This base joins a robot arm's foot to three switchable magnets that stand on a steel deck, and people lift it with the arm, so weight counts. From the arm's axis and the deck's surface, the magnets' vertical faces lie at 107 mm toward −90, 30 and 150°, each with two M6 screws 52 mm apart at a height of 22 mm; two bushes, 30 mm outside and 20 long, open downward at a radius of 85 mm toward −90 and 150°, within 0.03 mm, and each takes 2.7 kN sideways; the 156 mm foot sits above, over a 2 mm insulating plate, on six M8 screws on a 133 mm circle from 55° on, with two 6 mm dowels at 205 and 325°. The screws pass through 9.8 mm insulating sleeves, whose 23 mm flanges under the nuts must be shielded from spatter, nothing may touch the deck but the magnets, and 200 are made a year.

6061-T6, milled from a slice of round bar, gives flat seats and true bores at low weight, and it doesn't disturb the magnets' field.

The body is a hexagon with three short faces for the magnets. Its underside hangs 1 mm above the deck, so only the magnets bear. A 7 mm pad, 158 mm across flats, raises the insulating plate's seat to 45 mm, and so the foot's to 47 mm.

Each bush presses on 30 x 20 mm, a mean of 4.5 MPa. The least wall round a bush, toward the magnet's face, is 107 − 85 − 15 = 7 mm. Both seats are bored in one set-up to hold their spacing.

Six 24 mm pockets from below take the flanges and nuts and leave 12 mm of metal under the pad's face. A 100 mm bore from above, 40 mm deep, removes about 0.85 kg and leaves a 4 mm floor. Six shallow windows are milled in the long sides; the part's thinnest wall, 85 − 11 − (66.5 cos 25° + 12) = 1.7 mm, is left between three of them and the nearest pockets, so they can't go deeper.

The model, in CadQuery:

```python
"""Magnet carrier."""

import math
import cadquery as cq

FOOT_PCD = 133
FOOT_N = 6
FOOT_TURN = 85  # its socket looks out between two magnets
FOOT_DOWEL, FOOT_DOWEL_L, FOOT_DOWELS = 6, 16, (120, 240)
SLEEVE_HOLE = 10
NUT_POCKET = 24
NUT_GRIP = 12
MAGNET_ANGLES = (-90, 30, 150)
MAGNET_SCREWS = 52
CARRIER_END, CARRIER_SIDE, CARRIER_LIFT, CARRIER_H, CARRIER_PAD = 107, 85, 1, 37, 7
CARRIER_BORE, CARRIER_FLOOR, CARRIER_PAD_W, MAGNET_THREAD = 100, 4, 158, 13
WINDOW_W, WINDOW_H, WINDOW_DEPTH, WINDOW_ROUND, WINDOW_PITCH = 44, 17, 11, 4, 60
LOCATOR_PCD, LOCATOR_ANGLES, LOCATOR_LEAD = 170, MAGNET_ANGLES[::2], 0.5  # behind two of the magnets; at the third, a beam under the deck leaves no room for a locating pin
BUSH_D = 30
BUSH_L = 20
PITCH = {2: 0.4, 2.5: 0.45, 3: 0.5, 4: 0.7, 5: 0.8, 6: 1, 8: 1.25, 16: 1.5, 23: 1}


def sin(angle):
    return math.sin(math.radians(angle))


def cos(angle):
    return math.cos(math.radians(angle))


def tan(angle):
    return math.tan(math.radians(angle))


def spots(pcd, angles):
    return [(pcd / 2 * cos(a), pcd / 2 * sin(a)) for a in angles]


def evenly(count, start=0):
    return [start + 360 * k / count for k in range(count)]


def drill_depth(m, thread):
    """A blind thread's hole is three pitches deeper."""
    return thread + 3 * PITCH[m]


def turned(points):
    """A round piece, from the (diameter, z) corners of its half section."""
    section = cq.Workplane("XZ").polyline([(d / 2, z) for d, z in points]).close()
    return section.revolve(360, (0, 0, 0), (0, 1, 0)).val()


def facing(angle, distance, z):
    """A workplane that looks outward at an angle, with its y upward."""
    return cq.Workplane(
        cq.Plane(
            origin=(distance * cos(angle), distance * sin(angle), z),
            xDir=(-sin(angle), cos(angle), 0),
            normal=(cos(angle), sin(angle), 0),
        )
    )


def copies(tool, workplane, points):
    """The tool at each point of a workplane."""
    return workplane.pushPoints(points).eachpoint(lambda place: tool.moved(place), True)


def blind_thread(m, thread):
    """A tapped hole from z = 0 down, with its drilled end."""
    core, deep = m - PITCH[m], drill_depth(m, thread)
    return turned([(0, 0), (m, 0), (m, -thread), (core, -thread), (core, -deep), (0, -deep - core / 2 / tan(70))])


def dowel_seat(d, length):
    """A reamed blind hole for half a dowel, from z = 0 down, with its drilled end."""
    deep, core = length / 2 + 0.5, round(d - 0.2, 1)
    return turned([(0, 0), (d, 0), (d, -deep), (core, -deep), (core, -deep - 1), (0, -deep - 1 - core / 2 / tan(70))])


MAGNET_SCREW_Z = 22
CARRIER_TOP = CARRIER_LIFT + CARRIER_H
NUT_SEAT = CARRIER_TOP + CARRIER_PAD - NUT_GRIP
CARRIER_HOLES = spots(FOOT_PCD, evenly(FOOT_N, 30 + FOOT_TURN))
CARRIER_DOWELS = spots(FOOT_PCD, [angle + FOOT_TURN for angle in FOOT_DOWELS])
LOCATORS = spots(LOCATOR_PCD, LOCATOR_ANGLES)


def carrier_corners():
    half = (CARRIER_SIDE - CARRIER_END * cos(60)) / sin(60)
    return [(CARRIER_END * cos(a) - side * half * sin(a), CARRIER_END * sin(a) + side * half * cos(a)) for a in MAGNET_ANGLES for side in (-1, 1)]


def press_seat(d, depth):
    """An H7 hole with a lead-in, from z = 0 up."""
    return turned([(0, 0), (d + 2 * LOCATOR_LEAD, 0), (d, LOCATOR_LEAD), (d, depth), (0, depth)])


top = CARRIER_TOP + CARRIER_PAD
underside = cq.Workplane("XY", origin=(0, 0, CARRIER_LIFT))
upside = cq.Workplane("XY", origin=(0, 0, top))

carrier = (
    cq.Workplane("XY", origin=(0, 0, CARRIER_LIFT))
    .polyline(carrier_corners())
    .close()
    .extrude(CARRIER_H)
    .faces(">Z")
    .workplane(origin=(0, 0, 0))
    .polygon(6, CARRIER_PAD_W / cos(30))
    .extrude(CARRIER_PAD)
    .faces(">Z")
    .workplane(origin=(0, 0, 0))
    .circle(CARRIER_BORE / 2)
    .cutBlind(-(top - CARRIER_LIFT - CARRIER_FLOOR))
)
carrier = carrier.cut(copies(dowel_seat(FOOT_DOWEL, FOOT_DOWEL_L), upside, CARRIER_DOWELS))
carrier = carrier.cut(upside.pushPoints(CARRIER_HOLES).circle(SLEEVE_HOLE / 2).extrude(NUT_SEAT - top, combine=False))
carrier = carrier.cut(underside.pushPoints(CARRIER_HOLES).circle(NUT_POCKET / 2).extrude(NUT_SEAT - CARRIER_LIFT, combine=False))
carrier = carrier.cut(copies(press_seat(BUSH_D, BUSH_L), underside, LOCATORS))

windows = (
    cq.Sketch()
    .rarray(WINDOW_PITCH, 1, 2, 1)
    .rect(WINDOW_W, WINDOW_H)
    .reset()
    .vertices()
    .fillet(WINDOW_ROUND)
    .reset()
)
magnet_thread = blind_thread(6, MAGNET_THREAD)
magnet_screws = [(side * MAGNET_SCREWS / 2, 0) for side in (-1, 1)]
for angle in MAGNET_ANGLES:
    side_plane = facing(angle + 60, CARRIER_SIDE, CARRIER_LIFT + CARRIER_H / 2)
    carrier = carrier.cut(side_plane.placeSketch(windows).extrude(-WINDOW_DEPTH))
    carrier = carrier.cut(copies(magnet_thread, facing(angle, CARRIER_END, MAGNET_SCREW_Z), magnet_screws))

result = carrier
```
